Design the hollow motor shaft of a robot joint. Positions run forward from the back face of the front bearing. That bearing is 30 x 42 x 7; a seal for a 30 mm shaft follows, and the gear's wave generator centres on 30 mm from +17 to +20 and must run true within 0.02 mm. Behind come a magnet rotor with a 30 mm bore, from −25 to −5, and a 25 x 37 x 7 bearing from −37 to −30. A brake lies between −39 and −53; its disc has a 24 mm bore with two flats 23 mm apart. An encoder ring of 24 mm bore ends at −58. A cable tube, 18 mm outside and held by the joint's output, runs through the whole shaft without touching. The shaft turns at up to 2,415 rpm, carries 1.6 N m at peak and 1 N m from the brake, and takes 141 N of thrust either way. 100 are needed a year.

Everything slides on from one end or the other, so the diameters fall away from a single collar. The collar is 32.5 mm across, from −5 to 0: the front bearing stops on one side of it, the rotor on the other. Behind it come 29.94 mm for the bonded rotor, a 26.6 mm shoulder for the rear bearing, that bearing's 25 mm seat, and a 23.94 mm tail. The rotor passes over all of these.

The bore is 20 mm, which leaves 1 mm all round the cable tube. Apart from the thread holes, the wall is thinnest at the brake's flats, 1.5 mm. Treated as a plain 23 x 20 mm tube, it sees about 1 MPa of shear at 1 N m.

The front seat runs on at 30 mm to +20, so bearing, seal and wave generator share one ground diameter. Four M2.5 threads in the 5 mm wide nose hold the generator; at peak each passes 1,560 / 12.5 / 4 = 31 N. The shaft is turned from C45, milled and tapped, induction-hardened under the seal, then ground on its bearing seats. Without the hardening it would be too soft for the seal: the lip runs at π x 0.030 x 2,415 / 60 = 3.8 m/s and wants at least 45 HRC, while untreated C45 has less than about 20, and would wear into a groove that lets grease past. So the 30 mm diameter is hardened to at least 45 HRC from +7 to +12, at least 0.3 mm deep after grinding, which stays clear of the thread holes that end at +14.6.

The model, in FreeCAD:

```python
"""Shoulder rotor shaft."""

import math
import FreeCAD as App
import Part
from FreeCAD import Vector

PITCH = {2: 0.4, 2.5: 0.45, 3: 0.5, 4: 0.7, 5: 0.8, 6: 1, 8: 1.25}
TAP_DRILL = {2: 1.6, 2.5: 2.05, 3: 2.5, 4: 3.3, 5: 4.2, 6: 5, 8: 6.8}
BOND = 0.06  # off a bonded diameter


class Module:
    """One ball: its shells, its housing and its two drives of one size. A drive's z runs from the housing's face toward the output."""

    def __init__(self, nose, small, stack, winding, rotor_bore, front, rear, bore, brake_len):
        self.nose = nose
        self.small = small
        self.rotor_bore = rotor_bore
        self.front = front
        self.rear = rear
        self.bore = bore
        self.wave_pcd = (front[0] + bore) / 2
        self.stack_top = -1 - winding
        self.stack_end = self.stack_top - stack
        self.barrel_end = self.stack_end - winding - 3
        self.shield_end = self.barrel_end - rear[2]
        self.brake_end = self.shield_end - brake_len
        self.tail = rear[0] - 1  # the shaft under brake and encoder
        self.flats = self.tail - 1
        self.shaft_end = self.brake_end - 5


SHOULDER = Module(
    nose=20,  # gear
    small=2.5,
    stack=18, winding=5, rotor_bore=30,  # motor
    front=(30, 42, 7), rear=(25, 37, 7), bore=20,
    brake_len=14)


def polar(r, degrees):
    return r * math.cos(math.radians(degrees)), r * math.sin(math.radians(degrees))


def circle_of(pcd, count, z=0, start=0):
    return [Vector(*polar(pcd / 2, start + 360 * k / count), z) for k in range(count)]


def half_section(*points):
    """The half section of a turned piece through (diameter, z); a third number chamfers that corner."""
    spots, path = [Vector(p[0] / 2, 0, p[1]) for p in points], []
    for k, (point, spot) in enumerate(zip(points, spots)):
        if len(point) > 2:
            for side in (-1, 1):
                along = spots[(k + side) % len(spots)] - spot
                path.append(spot + along * (point[2] / along.Length))
        else:
            path.append(spot)
    return Part.Face(Part.makePolygon(path + path[:1]))


def drilled(shape, places, d, depth):
    for place in places:
        shape = shape.cut(Part.makeCylinder(d / 2, depth, place - Vector(0, 0, depth)))
    return shape


def tapped(shape, places, m, depth):
    """Blind threads, with the tap drill's run-out under them."""
    shape = drilled(shape, places, m, depth)
    return drilled(shape, places, TAP_DRILL[m], depth + 2 * PITCH[m])


def wave_holes(m, z):
    return circle_of(m.wave_pcd, 4, z, 45)


m = SHOULDER

# Steel C45. Under the seal, from z = 7 to 12, it is induction-hardened to at least 45 HRC before grinding.
collar, seat, rear = m.front[0] + 2.5, m.rotor_bore - BOND, m.barrel_end + 2
profile = half_section((m.bore, m.shaft_end, 0.3), (m.tail - BOND, m.shaft_end, 0.3), (m.tail - BOND, m.shield_end + 1), (m.rear[0], m.shield_end + 1, 0.3), (m.rear[0], rear),
                       (m.rear[0] + 1.6, rear), (m.rear[0] + 1.6, rear + 1), (seat, rear + 2), (seat, m.stack_top + 1), (collar, m.stack_top + 1), (collar, 0),
                       (m.front[0], 0), (m.front[0], m.nose, 0.3), (m.bore, m.nose, 0.3))
shaft = profile.revolve(Vector(0, 0, 0), Vector(0, 0, 1), 360)
for y in (-m.flats / 2 - 4, m.flats / 2):  # the brake disc's two flats
    shaft = shaft.cut(Part.makeBox(m.tail, 4, m.shield_end - m.shaft_end, Vector(-m.tail / 2, y, m.shaft_end)))
shaft = tapped(shaft, wave_holes(m, m.nose), m.small, 4.5)

result = shaft
Part.show(result)
```
